- Lower body half of a palm-sized gold toy beetle that creeps by vibration. 200,000 a year.
- Datum: nose tip; y to the tail, z up, seam at z 0. Sizes in mm.
- Shell above: 50 long, 30.6 wide; rim rebated 0.5 deep inside. Hexagon sockets, 1.92 across flats, 3.1 deep: (0, 13.9) with its mouth at z 0.5; (±9.2, 26.2) and (0, 39.7) at z 0.1. Its rim opens to a point 2.5 high at y 13.5.
- Rubber frame, underside z −1.3, lowered from above. Ten 2 mm feet at x ±6.1, y 12 to 36, pitch 6, curve back 1.8.
- Rubber legs cross the wall: 1.45 thick at (±10.1, 11.7) and (±12.2, 16.3), z 0.2; 1.6 thick at (±14.5, 29.6), z −0.8.
- Motor can, 4 × 8, pressed in from above: axis z −0.5, y 23.5 to 31.5. It shakes with 0.145 N and pulls 18 N in a fall. Its weight sweeps 5 across, to y 35.5.

Everything arrives from above, so the part is an open boat in injection-moulded ABS, 1.1 mm thick, parted flat at the seam and lacquered gold outside.

Four 2 mm pegs press into the hexagons with 0.08 mm of grip. Ribbed shoulders round them carry the rubber at z −1.3. Each curved foot gets a straight slot 2.6 × 4.4 mm, which clears it by 0.3 mm and needs no slide. That leaves 1.6 mm between slots, where a 0.8 mm rest supports the frame.

The can sits in two saddles whose straight jaws, 3.95 mm apart, leave the tool without undercut. They only locate it. The saddles are 7 mm wide with 4 mm between them, so a bead of hot melt over the can anchors on their faces against the 18 N. A stop stands behind the brush cap.

A 0.35 mm lip enters the shell's rebate, and a small tab on each flank fills the pointed opening between the legs.

CAD program (build123d, mm):

```python
"""Belly."""

import math
from bisect import bisect
from functools import cache
from build123d import *

STANCE = 5.5  # the seam rises toward the tail, degrees
LENGTH = 50
ROWS = [
    (0, 0, 0, 0.75, 0),
    (0.5, 2.5, 1.6, 0.75, 1.1),
    (2, 4.3, 3.6, 0.76, 2.1),
    (5.5, 6.8, 6.9, 0.8, 3.2),
    (10, 9.3, 9.5, 0.87, 4),
    (15, 11.7, 11.4, 0.92, 4.7),
    (21, 13.9, 12.7, 0.86, 5.8),
    (28, 15.2, 12.9, 0.68, 7.2),
    (35, 15, 11.8, 0.5, 7.8),
    (41, 13.4, 9.7, 0.37, 6.9),
    (46, 10.1, 6.4, 0.29, 4.7),
    (49, 5.3, 3.1, 0.24, 2.3),
    (LENGTH, 0, 0, 0.22, 0),
]
BACK_LEAN, BELLY_LEAN = 3.5, 12  # the walls lean in from the seam, degrees
BACK_SHOULDER, BELLY_SHOULDER = 0.6, 0.5  # how far up a section keeps its lean
BELLY_FULLNESS = 0.53  # the underside
WALL = 1.1
DRAFT = 0.6  # on pegs, sockets and ribs, degrees
LEAD_IN, ROOT_R = 0.3, 0.25
LAP_INSET, LAP_HEIGHT, LAP_PLAY = 0.55, 0.35, 0.15
GROOVE_FLANK = 50  # the flanks meet the skin at this angle, so that they leave the tool
SEGMENT_START = 0.01
SEGMENTS, FIRST_SEGMENT_Y, SEGMENT_PITCH, SEGMENT_WIDTH = 3, 35.2, 5.4, 0.3  # fine lines across the belly
CUSP = [(9.4, 0), (12.2, 1.2), (13.5, 2.5), (16, 1.2), (19.2, 0)]  # y, z
TAB = [(9.8, 13.4), (10.8, 12.55), (12.15, 15.4), (9.9, 14.6)]  # x, y
TAB_DROP, TAB_LEAN, TAB_R, TAB_PLAY = 0.6, 5, 0.3, 0.2
FORE_Z = 0.2
FORE_LEG = [(11, -6.9, 0.45), (12.2, -3.4, 0.75), (12.9, 0.2, 1.05), (13, 3.2, 1.2), (12.6, 6.5, 1.35), (11.5, 9.6, 1.4),
            (10.1, 11.7, 1.45), (8.9, 13, 1.45), (8.6, 14.2, 1.45), (9.4, 15.3, 1.45), (10.8, 15.8, 1.45), (12.4, 16.4, 1.45),
            (14.4, 18.2, 1.45), (16.2, 22, 1.45), (17.6, 26.6, 1.3), (18.2, 31, 1.05), (18.3, 37.5, 0.7)]
HIND_LEG = [(10.5, 26.6, 0.8), (12.2, 27.9, 1.5), (13.7, 29, 1.6), (15.2, 30.2, 1.6), (16.4, 31.6, 1.55), (17.1, 33.6, 1.5),
            (17.5, 37, 1.45), (18, 40.6, 1.35), (18.6, 44.6, 1.15), (19.2, 48.6, 0.95), (19.5, 55.2, 0.7)]
NOTCH_PLAY = 0.05  # round each leg where it passes the wall
FEET, FOOT_X, FOOT_PITCH, FIRST_FOOT_Y = 5, 6.1, 6, 12
FOOT_D, FOOT_BEND_R, FOOT_LEAN = 2, 13, 36  # lean at the tip, from the vertical
FOOT_PLAY = 0.3  # in the belly's slots
WEB, SQUEEZE = 1, 0.2
COLLAR = 0.6
PEG_D = 2
PEG_REACH = 2.8
SOCKET_D = 3.8
FRONT_PEG, SIDE_PEG, REAR_PEG = (0, 13.9), (9.2, 26.2), (0, 39.7)
SOCKET_TOPS = (9.4, 7.1, 4)  # front, side and rear sockets are cored up to here
RIB = 0.8
SHOULDER_SPAN = 3.2
REST_SPAN = 2.2
MOTOR_D = 4
MOTOR_LENGTH = 8
MOTOR_Y, MOTOR_Z = 31.5, -0.5  # the middle of the can's front face
SADDLES = (1, 5.8)  # from that face; a gripper's fingers fit between the two
CRADLE_WALL, CRADLE_RISE = 1.5, 1.3  # the saddles' jaws, whose faces anchor the bead of hot melt over the can
CRADLE_GRIP, GLUE_PLAY = 0.05, 0.15  # on the can's diameter: between the saddles' jaws, and in their round beds
LEAD_D = 0.5
CARRIER_Z = FORE_Z - WEB
CARRIER_TOP, CARRIER_BOTTOM, BRIDGE_TOP = CARRIER_Z + WEB / 2, CARRIER_Z - WEB / 2, FORE_Z + WEB / 2
COLLAR_TOP = CARRIER_TOP + COLLAR
FOOT_YS = [FIRST_FOOT_Y + k * FOOT_PITCH for k in range(FEET)]
FOOT_ARC = FOOT_LEAN - STANCE
FOOT_SWEEP = FOOT_BEND_R * (1 - math.cos(math.radians(FOOT_ARC)))
REST_YS = [y + (FOOT_PITCH + FOOT_SWEEP) / 2 for y in FOOT_YS[:-1]]
PEGS = [(*FRONT_PEG, BRIDGE_TOP - SQUEEZE, SOCKET_TOPS[0]),  # x, y, mouth and top of its socket
        *[(side * SIDE_PEG[0], SIDE_PEG[1], COLLAR_TOP - SQUEEZE, SOCKET_TOPS[1]) for side in (1, -1)],
        (*REAR_PEG, COLLAR_TOP - SQUEEZE, SOCKET_TOPS[2])]
CAP_Y = MOTOR_Y - MOTOR_LENGTH
BEYOND = 20  # further than any wall: tools run out to here


def faired(knots, values):
    """A batten through the values: gives the value at any place between the knots."""
    steps = [b - a for a, b in zip(knots, knots[1:])]
    slopes = [(b - a) / step for a, b, step in zip(values, values[1:], steps)]
    bends = [0] * len(knots)
    for _ in range(40):
        for i in range(1, len(knots) - 1):
            bends[i] = (3 * (slopes[i] - slopes[i - 1]) - (steps[i - 1] * bends[i - 1] + steps[i] * bends[i + 1]) / 2) / (steps[i - 1] + steps[i])

    def value(place):
        i = min(max(bisect(knots, place) - 1, 0), len(steps) - 1)
        run = place - knots[i]
        return values[i] + run * (slopes[i] - (steps[i] - run) * (bends[i] * (2 - run / steps[i]) + bends[i + 1] * (1 + run / steps[i])) / 6)

    return value


def guide(column):
    """One column of the rows as a function of y, round at the nose and at the tail."""
    turn = lambda y: math.acos(min(max(1 - 2 * y / LENGTH, -1), 1))
    batten = faired([turn(row[0]) for row in ROWS], [row[column] for row in ROWS])
    return lambda y: batten(turn(y))


HALF_WIDTH, BACK_HEIGHT, BACK_FULLNESS, BELLY_DEPTH = (guide(column) for column in (1, 2, 3, 4))


def inset(line, y, wall):
    """A guide line moved inward by a wall."""
    return min(line(y + wall * math.sin(math.radians(a))) - wall * math.cos(math.radians(a)) for a in range(-90, 91))


def stations(wall, count=33):
    """Places along the body, closer together toward its round ends."""
    return [LENGTH / 2 - (LENGTH / 2 - wall) * math.cos(math.radians(3 + 174 * k / (count - 1))) for k in range(count)]


def arch(y, side, wall=0):
    """The section of the back (side 1) or the belly (side -1) at y, from seam to seam."""
    line, fullness, shoulder, lean = (BACK_HEIGHT, BACK_FULLNESS(y), BACK_SHOULDER, BACK_LEAN) if side > 0 else (BELLY_DEPTH, BELLY_FULLNESS, BELLY_SHOULDER, BELLY_LEAN)
    half, high = inset(HALF_WIDTH, y, wall), inset(line, y, wall)
    poles = [(half, 0), (half - shoulder * high * math.tan(math.radians(lean)), shoulder * high), (fullness * half, (1.6 - shoulder / 2) * high)]
    return Edge.make_bezier(*[(x, y, side * z) for x, z in poles + [(-x, z) for x, z in poles[::-1]]])


@cache
def form(side, wall=0):
    """The solid back or belly. With a wall: the room inside it, which runs on past the seam."""
    sections = []
    for y in stations(wall):
        bow = arch(y, side, wall)
        past = Vector(0, 0, -side * BEYOND / 4)
        corners = [bow @ 1, bow @ 1 + past, bow @ 0 + past, bow @ 0] if wall else [bow @ 1, bow @ 0]
        sections.append(Face(Wire([bow, *[Edge.make_line(a, b) for a, b in zip(corners, corners[1:])]])))
    with BuildPart() as body:
        loft(sections)
    return body.part


def seam_outline(wall):
    """The outline at the seam, moved inward by a wall."""
    flank = [(inset(HALF_WIDTH, y, wall), y) for y in stations(wall, 25)[1:-1]]
    with BuildSketch() as outline:
        with BuildLine():
            Spline((0, wall), *flank, (0, LENGTH - wall), *[(-x, y) for x, y in flank[::-1]], periodic=True)
        make_face()
    return outline.sketch


def outward(point, side=1):
    """The direction square to the skin of the back or the belly."""
    return form(side).faces().filter_by(GeomType.PLANE, reverse=True).sort_by(SortBy.AREA)[-1].normal_at(point)


def groove(points, width, side=1):
    """The round cutter of a groove through points of the back or the belly; its middle rides above the skin."""
    radius = width / 2 / math.sin(math.radians(GROOVE_FLANK))
    path = Edge.make_spline([p + outward(p, side) * radius * math.cos(math.radians(GROOVE_FLANK)) for p in points])
    with BuildPart() as cutter:
        with BuildSketch(Plane(path @ 0, x_dir=(path % 0).cross(outward(points[0], side)).cross(path % 0), z_dir=path % 0)):
            Circle(radius)
        sweep(path=path)
    return cutter.part


def across(line, start, side=1):
    """Points of a groove that crosses the back or the belly; start: how far from the seam it begins, as a share of the arch."""
    ys = line + line[-2::-1]
    batten = faired([k / (len(ys) - 1) for k in range(len(ys))], ys)
    shares = [start + (1 - 2 * start) * k / 24 for k in range(25)]
    return [Vector(arch(batten(share), side).geom_adaptor().Value(share)) for share in shares]


def both_sides(part):
    return [part, part.mirror(Plane.YZ)]


def rod(rows, height, play=0, first=0, last=-1, tips=()):
    """A round, tapering leg through its rows, or its stretch from row first to row last. height: z at a given y; tips: the ends that are rounded."""
    runs = [0]
    for a, b in zip(rows, rows[1:]):
        runs.append(runs[-1] + math.dist(a[:2], b[:2]))
    x, y, d = (faired(runs, [row[k] for row in rows]) for k in range(3))
    z = faired(runs, [height(row[1]) for row in rows])
    centre = lambda run: Vector(x(run), y(run), z(run))
    count = round((runs[last] - runs[first]) / 0.9)
    rings = []
    for k in range(count + 1):
        run = runs[first] + (runs[last] - runs[first]) * k / count
        ahead = (centre(run + 0.01) - centre(run - 0.01)).normalized()
        rings.append((Plane(centre(run), x_dir=ahead.cross(Vector(0, 0, 1)).cross(ahead), z_dir=ahead), d(run) / 2 + play))
    with BuildPart() as leg:
        loft([Face(Wire.make_circle(radius, plane)) for plane, radius in rings])
        for end in tips:
            plane, radius = rings[end]
            add(Solid.make_sphere(radius, plane, *((0, 90) if end else (-90, 0))))
    return leg.part


@cache
def fore_notches():
    """The way of the front and middle legs through the wall."""
    return both_sides(rod(FORE_LEG, lambda y: FORE_Z, NOTCH_PLAY, 4, 13))


def cusp(drop=0):
    """The pointed opening in both flanks, as a prism across the body."""
    points = [(y, z - drop) for y, z in CUSP]
    with BuildPart() as prism:
        with BuildSketch(Plane.YZ):
            with BuildLine():
                ThreePointArc(*points[:3])
                ThreePointArc(*points[2:])
                Polyline(points[-1], (points[-1][0] + WALL, -WALL), (points[0][0] - WALL, -WALL), points[0])
            make_face()
        extrude(amount=BEYOND, both=True)
    return prism.part


def post(x, y, z, d, length, lead_in=0, straight=0):
    """A drafted post that is d across at its free end z; length runs from there toward its root, up or down. straight: the stretch that grips, without draft."""
    way = math.copysign(1, length)
    root = d / 2 + (abs(length) - straight) * math.tan(math.radians(DRAFT))
    tip = [(d / 2 - lead_in, z), *[(d / 2, z + way * run) for run in (lead_in, straight) if run]]
    with BuildPart() as pin:
        with BuildSketch(Plane.XZ):
            with BuildLine():
                Polyline((0, z), *tip, (root, z + length), (0, z + length), close=True)
            make_face()
        revolve(axis=Axis.Z)
    return pin.part.moved(Location((x, y, 0)))


@cache
def belly_hull():
    """The belly before it is hollowed: the boat with its segment lines, the lip of the half-lap, the two tabs, and stock for what rises above the seam."""
    lines = [groove(across((FIRST_SEGMENT_Y + k * SEGMENT_PITCH,) * 2, SEGMENT_START, -1), SEGMENT_WIDTH, -1) for k in range(SEGMENTS)]
    with BuildPart() as tab:
        for z, lean in ((-TAB_DROP, 2 * TAB_LEAN), (0, 0), (CUSP[2][1], TAB_LEAN)):
            with BuildSketch(Plane.XY.offset(z)) as plan:
                Polygon(*TAB, align=None)
                offset(amount=-abs(z) * math.tan(math.radians(lean)), kind=Kind.INTERSECTION)
                fillet(plan.vertices(), TAB_R)
        loft(ruled=True)
        add(cusp(TAB_PLAY), mode=Mode.INTERSECT)
    with BuildPart() as lip:
        extrude(seam_outline(LAP_INSET + LAP_PLAY), amount=LAP_HEIGHT)
        with Locations((0, (CUSP[0][0] + CUSP[-1][0]) / 2, 0)):
            Box(2 * BEYOND, CUSP[-1][0] - CUSP[0][0], BEYOND, mode=Mode.SUBTRACT)
    with BuildPart() as hull:
        add(form(-1))
        add(lines, mode=Mode.SUBTRACT)
        add(lip.part)
        add(both_sides(tab.part))
        with BuildSketch():
            with Locations([peg[:2] for peg in PEGS]):
                Circle(SOCKET_D / 2)
            with Locations((0, MOTOR_Y - MOTOR_LENGTH / 2)):
                Rectangle(2 * MOTOR_D, MOTOR_LENGTH)
        extrude(amount=BRIDGE_TOP + PEG_REACH)
    return hull.part


@cache
def belly_openings():
    """Ten slots that the curved feet pass straight through, and the notches of the six legs."""
    (x0, y0, _), (x1, y1, d) = HIND_LEG[2:4]
    with BuildPart() as hind:
        with BuildSketch(Plane((x1, y1, CARRIER_Z), x_dir=(0, 0, 1), z_dir=(x1 - x0, y1 - y0, 0))):
            with Locations((d, 0)):
                SlotCenterToCenter(2 * d, d + 2 * NOTCH_PLAY)
        extrude(amount=2 * d, both=True)
    with BuildPart() as openings:
        with BuildSketch():
            with Locations([(side * FOOT_X, y + FOOT_SWEEP / 2) for side in (1, -1) for y in FOOT_YS]):
                SlotCenterToCenter(FOOT_SWEEP, FOOT_D + 2 * FOOT_PLAY, rotation=90)
        extrude(amount=-BEYOND)
        add(both_sides(hind.part))
        add(fore_notches())
    return openings.part


def cradle():
    """Two saddles whose jaws grip the motor's can, a stop behind its brush cap, under the leads, and a spine that ties the three."""
    depth = max(row[4] for row in ROWS)
    top, jaws, bed = MOTOR_Z + CRADLE_RISE, MOTOR_D - CRADLE_GRIP, MOTOR_D + GLUE_PLAY
    stop_y, front_y = CAP_Y - (RIB + GLUE_PLAY) / 2, MOTOR_Y - SADDLES[0]
    with BuildPart() as ribs:
        with BuildSketch(Plane.XY.offset(MOTOR_Z - LEAD_D)):
            with Locations((0, stop_y)):
                Rectangle(MOTOR_D, RIB)
        extrude(amount=-depth, taper=-DRAFT)
        chamfer(ribs.edges().group_by(Axis.Z)[-1].sort_by(Axis.Y)[-1], LEAD_IN)
        with BuildSketch(Plane.XY.offset(top)):
            with Locations([(0, MOTOR_Y - back) for back in SADDLES]):
                Rectangle(MOTOR_D + 2 * CRADLE_WALL, RIB)
        extrude(amount=-depth - top, taper=-DRAFT)
        with BuildSketch(Plane.XZ.offset(-CAP_Y)):  # the can's seat, with a lead-in
            with Locations((0, MOTOR_Z)):
                Circle(bed / 2)
                Rectangle(jaws, 2 * bed, mode=Mode.INTERSECT)
                Rectangle(jaws, CRADLE_RISE, align=(Align.CENTER, Align.MIN))
            with Locations((0, top)):
                Trapezoid(jaws + 2 * LEAD_IN, LEAD_IN, 45, rotation=180, align=(Align.CENTER, Align.MIN))
        extrude(amount=-MOTOR_LENGTH, mode=Mode.SUBTRACT)
        with BuildSketch(Plane.XY.offset(MOTOR_Z - bed / 2 - LEAD_IN)):
            with Locations((0, (stop_y + front_y) / 2)):
                Rectangle(RIB, front_y - stop_y)
        extrude(amount=-depth, taper=-DRAFT)
    return ribs.part


@cache
def belly_fittings():
    """What stands on the belly's floor: four pegs with ribbed shoulders, the rests under the rails and the motor's cradle."""
    depth = max(row[4] for row in ROWS)
    with BuildPart() as fittings:
        add(cradle())
        for x, y, mouth, _ in PEGS:
            add(post(x, y, mouth + PEG_REACH, PEG_D, -depth - mouth - PEG_REACH, LEAD_IN, PEG_REACH))
        for turn in (0, 90):
            with BuildSketch(Plane.XY.offset(CARRIER_BOTTOM)):
                with Locations([peg[:2] for peg in PEGS]):
                    Rectangle(SHOULDER_SPAN, RIB, rotation=turn)
            extrude(amount=-depth, taper=-DRAFT)
        with BuildSketch(Plane.XY.offset(CARRIER_BOTTOM)):
            with Locations([(side * FOOT_X, y) for side in (1, -1) for y in REST_YS]):
                Rectangle(REST_SPAN, RIB)
        extrude(amount=-depth, taper=-DRAFT)
    return fittings.part


@cache
def belly_room():
    """The hollow of the belly round its fittings, whose roots are rounded."""
    with BuildPart() as room:
        add(form(-1, WALL))
        add(belly_fittings(), mode=Mode.SUBTRACT)
        floor = max(room.faces(), key=lambda face: len(face.inner_wires()))
        fillet([edge for root in floor.inner_wires() for edge in root.edges()], ROOT_R)
    return room.part


@cache
def make_belly():
    with BuildPart() as belly:
        add(belly_hull())
        add(belly_room(), mode=Mode.SUBTRACT)
        add(belly_openings(), mode=Mode.SUBTRACT)
    return belly.part


result = make_belly()
```
